Design the first sun gear of a small planetary gearbox. It sits on a bought motor's shaft and drives three planets.

The datum is the step where the motor's 3 mm shaft drops to its tip. The tip is 2 mm in diameter and 6.2 mm long, with a flat 0.75 mm from the axis.

The planets have 18 teeth of module 0.4, a pressure angle of 20 degrees and a profile shift of −0.2. They run on a radius of 6 mm, from 0.7 to 6.7 mm ahead of the datum. A fixed washer with a 6.4 mm bore surrounds the first 0.5 mm, and it must pass over the fitted gear. A carrier turns 6.8 mm ahead of the datum.

Peak torque is 0.1 Nm, in both directions, at up to 28,650 rpm in lithium grease. Make 4,000 a year.

The 6 mm centre distance leaves 2 × 6/0.4 − 18 = 12 teeth. So few teeth undercut at 20 degrees. A shift of +0.2 thickens their roots, and it cancels the planets' −0.2, so the centre distance stays.

The tips come to 5.76 mm, which passes the washer's bore. The roots lie on 3.96 mm and leave 0.96 mm of wall round the bore. That is too little for a keyway or a set screw. Instead the bore is broached to the shaft's own section, 0.02 mm larger all round, and bonded. The flat carries the torque and the adhesive stops the gear from creeping.

At 6.2 mm it covers the whole tip, meshes with the planets over 5.5 mm and stays 0.6 mm off the carrier.

The blank is turned from 16MnCr5, broached, hobbed and case-hardened to 58 HRC. The case is only 0.1 mm deep, because the teeth are 0.66 mm thick and need a tough core.

The part in build123d (millimetres):

```python
"""Motor pinion."""

import math
from build123d import *

MODULE, PRESSURE_ANGLE, SHIFT, BACKLASH = 0.4, 20, 0.2, 0.03
SUN_TEETH = 12
PINION_W = 6.2
MOTOR_TIP_D = 2
TIP_FLAT = 0.75
BOND_GAP = 0.02


def polar(radius, angle):
    return radius * math.cos(math.radians(angle)), radius * math.sin(math.radians(angle))


def tooth_points(teeth, shift, root_d, tip_d, thinner):
    """One involute flank from root to tip, as (radius, degrees from the tooth's middle)."""
    alpha, pitch_r = math.radians(PRESSURE_ANGLE), MODULE * teeth / 2
    base_r = pitch_r * math.cos(alpha)
    half = (MODULE * (math.pi / 2 + 2 * shift * math.tan(alpha)) - thinner) / (2 * pitch_r) + math.tan(alpha) - alpha
    start = max(root_d / 2, base_r)
    radii = [start, (start + tip_d / 2) / 2, tip_d / 2]
    flank = [(r, math.degrees(half - math.tan(math.acos(base_r / r)) + math.acos(base_r / r))) for r in radii]
    return [(root_d / 2, flank[0][1])] * (root_d / 2 < base_r) + flank


def toothed(teeth, flank, first=0):
    """The outline of a gear whose first tooth stands at that angle."""
    with BuildSketch() as outline:
        with BuildLine():
            for k in range(teeth):
                middle = first + k * 360 / teeth
                up, down = ([polar(r, middle + way * a) for r, a in flank] for way in (-1, 1))
                for side in (up, down):
                    ThreePointArc(*side[-3:])
                    if len(side) > 3:
                        Line(*side[:2])
                Line(up[-1], down[-1])
                Line(down[0], polar(flank[0][0], middle + 360 / teeth - flank[0][1]))
        make_face()
    return outline.sketch


def gear(teeth, shift, first=0):
    root_d, tip_d = MODULE * (teeth - 2.5 + 2 * shift), MODULE * (teeth + 2 + 2 * shift)
    return toothed(teeth, tooth_points(teeth, shift, root_d, tip_d, BACKLASH), first)


def flatted(gap):
    """The section of the motor shaft's tip; with a gap, of the pinion's bore."""
    with BuildSketch() as section:
        Circle(MOTOR_TIP_D / 2 + gap)
        split(bisect_by=Plane.YZ.offset(TIP_FLAT + gap), keep=Keep.BOTTOM)
    return section.sketch


with BuildPart() as part:
    extrude(gear(SUN_TEETH, SHIFT), PINION_W, dir=(0, 0, 1))
    extrude(flatted(BOND_GAP), PINION_W, dir=(0, 0, 1), mode=Mode.SUBTRACT)

result = part.part
```
